Each corner of a testing machine's base stands on a levelling foot. This part joins the foot to the frame and also holds the sheet that closes the base from below.

- Datum: the frame's outer corner. A post of angle 40 x 40 x 3 stands on the part, its legs along both outer edges.
- The foot has an M12 stud and a locknut from below. At the front corners its axis is 22 mm in from the side and 36 mm from the front. At the rear corners it is 36 mm from the side and 22 mm from the rear, because the weight lies toward the rear.
- The floor sheet takes one M4 screw from below, 61 mm in from both edges.
- Load: up to 1,370 N on one foot, when the 140 kg machine is tilted onto it.
- Left and right corners should share one piece.
- Yearly number: 800.

I cut a 70 mm square from 12 mm S235 plate and tap two holes through it: M12 for the foot and M4 for the floor sheet.

The M12 hole is off the diagonal, at 22 and 36 mm. A quarter turn therefore moves the foot 14 mm closer to the rear edge, which is what the rear corners ask for. Both threads run right through, so the plate can also be turned over for the other side of the machine. One blank serves all four corners.

The thickness gives the M12 stud one full diameter of thread. It is also strong enough between foot and post. From the foot's axis to the nearer leg is 19 mm, and over that leg's 40 mm the stress is 1,370 x 19/(40 x 12 x 12/6) = 27 N/mm2.

The 70 mm side leaves 9 mm between the M4 thread's axis and the edges.

The model, in FreeCAD:

```python
"""Foot plate."""

import FreeCAD as App
import Part
from FreeCAD import Vector

DOWN = Vector(0, 0, -1)
BASE_W = 550
BASE_D = 400
SKIN = 2
FRAME_X = BASE_W / 2 - SKIN
FRAME_Y = BASE_D / 2 - 2 * SKIN
FOOT_X = 251
FOOT_Y = 160
FOOT_PLATE = 70
FOOT_PLATE_T = 12
FLOOR_SCREW_IN = 61
FOOT_THREAD = (FRAME_X - FOOT_X, FRAME_Y - FOOT_Y)

plate = Part.makeBox(FOOT_PLATE, FOOT_PLATE, FOOT_PLATE_T, Vector(0, 0, -FOOT_PLATE_T / 2))
thread = Part.makeCylinder(12 / 2, FOOT_PLATE_T, Vector(*FOOT_THREAD, FOOT_PLATE_T / 2), DOWN)  # M12
screw = Part.makeCylinder(4 / 2, FOOT_PLATE_T, Vector(FLOOR_SCREW_IN, FLOOR_SCREW_IN, FOOT_PLATE_T / 2), DOWN)  # M4

result = plate.cut([thread, screw])
Part.show(result)
```
